A vacuum pump's inlet has a fine mesh that stops dropped hardware. The mesh is too thin to carry load, so a frame has to keep it off the rotor.
- The frame sits on a ledge, the datum, in a recess 261 mm across and 9 mm deep. The throat inside the ledge is 254 mm.
- Six lugs, 9 mm across, stand in the throat on a 250 mm circle from 30°, each with an M3 thread.
- Mesh: six sectors of 0.5 mm stainless sheet, carried on top. They are centred on 0°, 60° and so on, reach radius 129.7 mm, and stop 0.3 mm short of the lines between them.
- Rotor blades turn 7 mm below the ledge, round a hub 92 mm across.
- Load: a hand pushing on the middle with 100 N.
- Block as little of the inlet as possible.
- Chlorine, fluorides and high vacuum; 400 a year.

Six ribs run from the centre to the six screws, so each seam between mesh sectors lies on a rib. A rib is 4 mm wide, which gives each sector 1.7 mm to be welded to. Over the open ring between hub and throat the ribs cover 6 x 4 x 81 = 1,940 mm², 4.4% of it.

The frame is laser-cut in one piece from 4 mm 304 sheet, then tumbled and electropolished for the vacuum. Taken as three crossing beams of 250 mm, the ribs carry 33.3 N each. They sag 33.3 x 250³ / (48 x 193,000 x 21.3) = 2.6 mm of the 7 mm available, at 195 MPa, just under yield. In 2 mm sheet the sag would be eight times as much, and the ribs would reach the rotor.

The rim is 260.6 mm across, 0.2 mm clear of the recess all round. It widens at the screws to match the lugs and is otherwise 3.3 mm wide, so it stays out of the throat.

The part in build123d (millimetres):

```python
"""Screen frame. Its ribs keep the mesh off the rotor, under a hand or an inrush of air."""

from collections import namedtuple
from build123d import *

Holes = namedtuple("Holes", "circle n start")
THROAT_D = 254
SCREEN_D = 260.6
FRAME_T = 4
RIBS = 6
RIB_W = 4
SCREEN_M, SCREEN_HOLES, LUG_D, LUG_FILLET = 3, Holes(250, RIBS, 180 / RIBS), 9, 3
Thread = namedtuple("Thread", "pitch clear counterbore head key")
M = {2.5: Thread(0.45, 2.9, 5, 4.5, 2), 3: Thread(0.5, 3.4, 6, 5.5, 2.5), 4: Thread(0.7, 4.5, 8, 7, 3), 5: Thread(0.8, 5.5, 10, 8.5, 4),
     6: Thread(1, 6.6, 11, 10, 5), 8: Thread(1.25, 9, 15, 13, 6), 10: Thread(1.5, 11, 18, 16, 8), 12: Thread(1.75, 13.5, 20, 18, 10)}


def circle_of(holes, z=0, facing=Location()):
    return [Rot(0, 0, holes.start + 360 * i / holes.n) * Pos(holes.circle / 2, 0, z) * facing for i in range(holes.n)]


def throat():
    """Its lugs take the screen's screws."""
    with BuildSketch(mode=Mode.PRIVATE) as opening:
        Circle(THROAT_D / 2)
        with Locations(circle_of(SCREEN_HOLES)):
            Circle(LUG_D / 2, mode=Mode.SUBTRACT)
        fillet(opening.vertices(), LUG_FILLET)
    return opening.sketch


with BuildPart() as frame:
    with BuildSketch():
        Circle(SCREEN_D / 2)
        add(throat(), mode=Mode.SUBTRACT)
        with PolarLocations(SCREEN_HOLES.circle / 4, RIBS, SCREEN_HOLES.start):
            Rectangle(SCREEN_HOLES.circle / 2, RIB_W)
        with Locations(circle_of(SCREEN_HOLES)):
            Circle(M[SCREEN_M].clear / 2, mode=Mode.SUBTRACT)
    extrude(amount=FRAME_T)

result = frame.part
```
